Design the housing that carries a robot's wrist shaft forward from the elbow; 1,000 a year.

Datum: the elbow housing's front face, 252 mm in diameter, with a 176 mm pilot bore and twelve tapped M12 holes on a 220 mm circle, the first 15° from horizontal. At the front the shaft runs in a 110 x 140 x 16 mm ball bearing whose rear face lies 831 mm from the datum. A 12 mm wide seal of the same diameters ends at 860 mm. Behind the bearing the turning shaft is 100 mm in diameter, with a 118 mm collar over the last 11 mm.

On top, a hose rail is held by two M8 screws, 185 and 525 mm from the datum, on seats 96 mm above the shaft axis.

The bearing presses with 3.3 kN at full payload and up to 8 kN in an emergency stop. Every kilogram loads the elbow drive. Glass dust settles on it.

Mass ahead of the elbow costs drive torque, so this is an A356 sand casting, made lying round one core. The tube is 168 mm outside with an 11 mm wall and alone weighs about 12 kg; iron would be nearly three times that.

Bending is worst just ahead of the flange: 8 kN × 0.82 m on a section modulus of 200,000 mm³ gives 33 MPa. The 18 mm flange meets the tube with a 10 mm fillet and six gussets, 12 mm thick at their outer edge, set between the screws so that a tool reaches every head. Two lie in the parting plane. The other four can't be radial too: they would lean 30° from the draw, overhang the sand by about 19 mm and lock the pattern in. So they stand upright, with 1.1° of draft and their middles 53 mm to each side of the shaft axis, which still leaves 9 mm beside each screw head. A 6 mm spigot finds the elbow's pilot.

At the front the outside grows to 174 mm, which leaves 17 mm round the bearing. Bearing and seal share one bore, machined 29 mm deep. Behind it the core narrows to 128 mm, 5 mm clear of the collar. Two round bosses on a raised flat carry the hose rail and give its M8 threads depth.

The model, in build123d:

```python
"""Forearm. x runs forward along the shaft axis, with the elbow housing's front face at x = 195; z is up."""

import math
from collections import namedtuple
from functools import cache
from build123d import *

def polar(radius, angle, centre=(0, 0)):
    return centre[0] + radius * math.cos(math.radians(angle)), centre[1] + radius * math.sin(math.radians(angle))


def ring(d, count, start=0, centre=(0, 0)):
    """Evenly spaced points on a bolt circle."""
    return [polar(d / 2, start + k * 360 / count, centre) for k in range(count)]


Bolts = namedtuple("Bolts", "points m length grip norm", defaults=["ISO4762"])  # grip: what lies under the head
Bearing = namedtuple("Bearing", "bore outside width")
PITCH = {3: 0.5, 4: 0.7, 5: 0.8, 6: 1, 8: 1.25, 10: 1.5, 12: 1.75, 16: 2, 20: 2.5}
CLEARANCE = {3: 3.4, 4: 4.5, 5: 5.5, 6: 6.6, 8: 9, 10: 11, 12: 13.5, 16: 17.5, 20: 22}
COUNTERBORE = {5: 10, 6: 11, 8: 15, 10: 18, 12: 20, 16: 26, 20: 33}
LEAD = 0.8  # lead-in chamfer of seats and spigots
EASE, EASE_ANGLE = 1, 30  # cone on which an O-ring, a lip or a bearing goes into a deeper step
EASE_LENGTH = EASE / math.tan(math.radians(EASE_ANGLE))
TIGHT = 0.02  # mean interference of a bearing's ring, on a ground journal or in a ground or fine-bored seat
MILLED_SLIP = 0.12
MARK = (3.4, 2)  # witness marks: a spot on each side of a joint, in line at the axis's zero
BARREL = (276, 252)
BARREL_END = 195
TUBE_D, TUBE_WALL, FOREARM_END, FOREARM_FLANGE, FOREARM_PILOT, FOREARM_SPIGOT = 168, 11, 1055, 18, 176, 6
FOREARM_BOLTS = Bolts(ring(220, 12, 15), 12, 40, FOREARM_FLANGE)
NOSE_BEARING, NOSE_SEAL = Bearing(110, 140, 16), Bearing(110, 140, 12)  # 61822
RAIL = (25, 25, 2)
RAIL_SEAT = 96
RAIL_SCREWS = Bolts([(380, 0), (720, 0)], 8, 16, RAIL[2])
WAYS = {"+X": (1, 0, 0), "-X": (-1, 0, 0), "+Y": (0, 1, 0), "-Y": (0, -1, 0), "+Z": (0, 0, 1), "-Z": (0, 0, -1)}
HERE = Location()
CUT = Mode.SUBTRACT
STANDING, HANGING = (Align.CENTER, Align.CENTER, Align.MIN), (Align.CENTER, Align.CENTER, Align.MAX)


def side(way, level, u=0, v=0):
    """A place on the face that looks along way; u and v lie on the two other axes, in the order x, y, z."""
    k = "XYZ".index(way[1])
    origin = [u, v][:k] + [level] + [u, v][k:]
    return Plane(tuple(origin), x_dir=(0, 1, 0) if way[1] == "X" else (1, 0, 0), z_dir=WAYS[way]).location


def spots(way, level, points, centre=(0, 0)):
    return [side(way, level, u + centre[0], v + centre[1]) for u, v in points]


def outline(points):
    """A sketch through (u, v) corners; a third number rounds that corner."""
    area = sum(a[0] * b[1] - a[1] * b[0] for a, b in zip(points, points[1:] + points[:1]))
    with BuildSketch() as sketch:
        Polygon(*[p[:2] for p in points[:: 1 if area > 0 else -1]], align=None)
        for p in points:
            if len(p) > 2:
                fillet(sketch.vertices().sort_by_distance((p[0], p[1], 0))[0], p[2])
    return sketch.sketch


def panel(size, radius, centre=(0, 0)):
    with BuildSketch() as sketch, Locations(centre):
        RectangleRounded(*size, radius)
    return sketch.sketch


def disc(d, centre=(0, 0)):
    with BuildSketch() as sketch, Locations(centre):
        Circle(d / 2)
    return sketch.sketch


def prism(sketch, axis, start, end, mode=Mode.ADD, taper=0):
    """Extrudes a sketch of (u, v) along X, Y or Z; with taper it narrows from start to end."""
    plane = {"X": Plane.YZ.offset(start), "Y": Plane.XZ.offset(-start), "Z": Plane.XY.offset(start)}[axis]
    forward = (end > start) == (axis != "Y")
    with BuildPart() as body:
        extrude(plane * sketch, abs(end - start), taper=taper)
        if not forward:
            mirror(about=plane, mode=Mode.REPLACE)
    add(body.part, mode=mode)


def spin(points, at=HERE, mode=Mode.ADD):
    """Revolves a half section of (r, z) about the z of a place."""
    revolve(at * (Plane.XZ * outline(points)), Axis.Z.located(at), mode=mode)


def half_section(start, outside, inside=(), edge=LEAD):
    """The (r, z) corners of a stepped round body, with all its outer corners chamfered."""

    def corners(steps):
        levels = [start] + [z for _, z in steps]
        return [(d / 2, z) for (d, _), pair in zip(steps, zip(levels, levels[1:])) for z in pair]

    raw = list(dict.fromkeys(corners(outside) + corners(inside or [(0, outside[-1][1])])[::-1]))
    points = []
    for before, corner, after in zip(raw[-1:] + raw, raw, raw[1:] + raw[:1]):
        a, p, b = Vector(before), Vector(corner), Vector(after)
        size = min(edge, round((p - a).length / 3, 1), round((b - p).length / 3, 1))
        if size and corner[0] > 0 and (p - a).cross(b - p).Z > 0:
            points += [tuple(p + (q - p).normalized() * size)[:2] for q in (a, b)]
        else:
            points.append(corner)
    return points


def turned(start, outside, inside=(), at=HERE, mode=Mode.ADD, edge=LEAD):
    spin(half_section(start, outside, inside, edge), at, mode)


def bore(at, steps, eased=False):
    """A stepped seat, (diameter, depth from the face), with a lead-in at its mouth; eased: and a cone at each deeper step."""
    points, top = [(0, 0)], 0
    for k, (d, depth) in enumerate(steps):
        wide, long = (EASE * eased, EASE_LENGTH * eased) if k else (LEAD, LEAD)
        points += [(d / 2 + wide, -top), (d / 2, -top - long), (d / 2, -depth)]
        top = depth
    spin(list(dict.fromkeys(points)) + [(0, -top)], at, CUT)


def post(places, d, height, mode=Mode.ADD):
    with Locations(*places):
        Cylinder(d / 2, height, align=STANDING, mode=mode)


def drill(places, d, depth):
    with Locations(*places):
        Cylinder(d / 2, depth, align=HANGING, mode=CUT)


def tap(way, level, bolts, centre=(0, 0), depth=None, at=HERE):
    """The tapped holes of a bolted joint; blind ones run three and a half pitches past the tip."""
    drill([at * p for p in spots(way, level, bolts.points, centre)], bolts.m, depth or bolts.length - bolts.grip + 3.5 * PITCH[bolts.m])


def clear(way, level, bolts, thick=None, centre=(0, 0)):
    """The plain holes of a bolted joint, from the joint's face outward, with the seats of the heads."""
    thick = thick or bolts.grip
    places = spots(way, level, bolts.points, centre)
    post(places, CLEARANCE[bolts.m], thick, CUT)
    heads = [p * Pos(0, 0, bolts.grip) for p in places]
    if bolts.norm == "ISO10642":
        with Locations(*heads):
            Cone(bolts.m / 2, 1.12 * bolts.m, 0.62 * bolts.m, align=HANGING, mode=CUT)
    elif thick > bolts.grip:
        post(heads, COUNTERBORE[bolts.m], thick - bolts.grip, CUT)


NOSE_SEAT = [(NOSE_BEARING.outside - TIGHT, NOSE_BEARING.width + NOSE_SEAL.width + 1)]


@cache
def forearm_skin():
    r, flange = TUBE_D / 2, BARREL_END + FOREARM_FLANGE
    with BuildPart() as skin:
        spin([(0, BARREL_END), (BARREL[1] / 2, BARREL_END), (BARREL[1] / 2, flange, 2), (r, flange, 10), (r, 955), (r + 3, 962), (r + 3, FOREARM_END - 14), (r + 5, FOREARM_END - 10), (r + 5, FOREARM_END), (0, FOREARM_END)], side("+X", 0))
        with BuildPart(mode=Mode.PRIVATE) as flat:  # flats for the name plates and the hose rail
            loft([Pos(0, 0, 46) * panel((760, 136), 67, (612, 0)), Pos(0, 0, r + 2) * panel((640, 76), 37, (590, 0))], ruled=True)
        with BuildPart(mode=Mode.PRIVATE) as gusset:
            prism(outline([(flange - 1, r - 12), (flange - 1, 122), (flange + 5, 122), (flange + 80, r - 12)]), "Y", -8, 8)
            prism(outline([(-7, r - 12), (7, r - 12), (6, 122), (-6, 122)]), "X", flange - 2, flange + 81, Mode.INTERSECT)  # draft
        upright = [Rot(turn, 0, 0) * Pos(0, y, -16) for turn in (0, 180) for y in (-53, 53)]  # along the mould's draw, and within the flange
        with Locations(*[Rot(turn, 0, 0) for turn in (0, 90, 270)]):
            add(flat.part)
        with Locations(Rot(90, 0, 0), Rot(270, 0, 0), *upright):
            add(gusset.part)
        for centre in RAIL_SCREWS.points:
            prism(disc(34, centre), "Z", r - 4, RAIL_SEAT, taper=10)
    return skin.part


@cache
def forearm_room():
    r = TUBE_D / 2 - TUBE_WALL
    with BuildPart() as room:
        spin([(0, BARREL_END - 20), (r, BARREL_END - 20), (r, FOREARM_END - 70), (64, FOREARM_END - 45), (64, FOREARM_END + 20), (0, FOREARM_END + 20)], side("+X", 0))
    return room.part


with BuildPart() as piece:
    add(forearm_skin())
    turned(-FOREARM_SPIGOT, [(FOREARM_PILOT - MILLED_SLIP, 4)], at=side("+X", BARREL_END))
    add(forearm_room(), mode=CUT)
    bore(side("+X", FOREARM_END), NOSE_SEAT)
    clear("+X", BARREL_END, FOREARM_BOLTS)
    tap("+Z", RAIL_SEAT, RAIL_SCREWS)
    drill([side("-Y", -TUBE_D / 2 - 5, FOREARM_END - 5)], *MARK)

result = piece.part
```
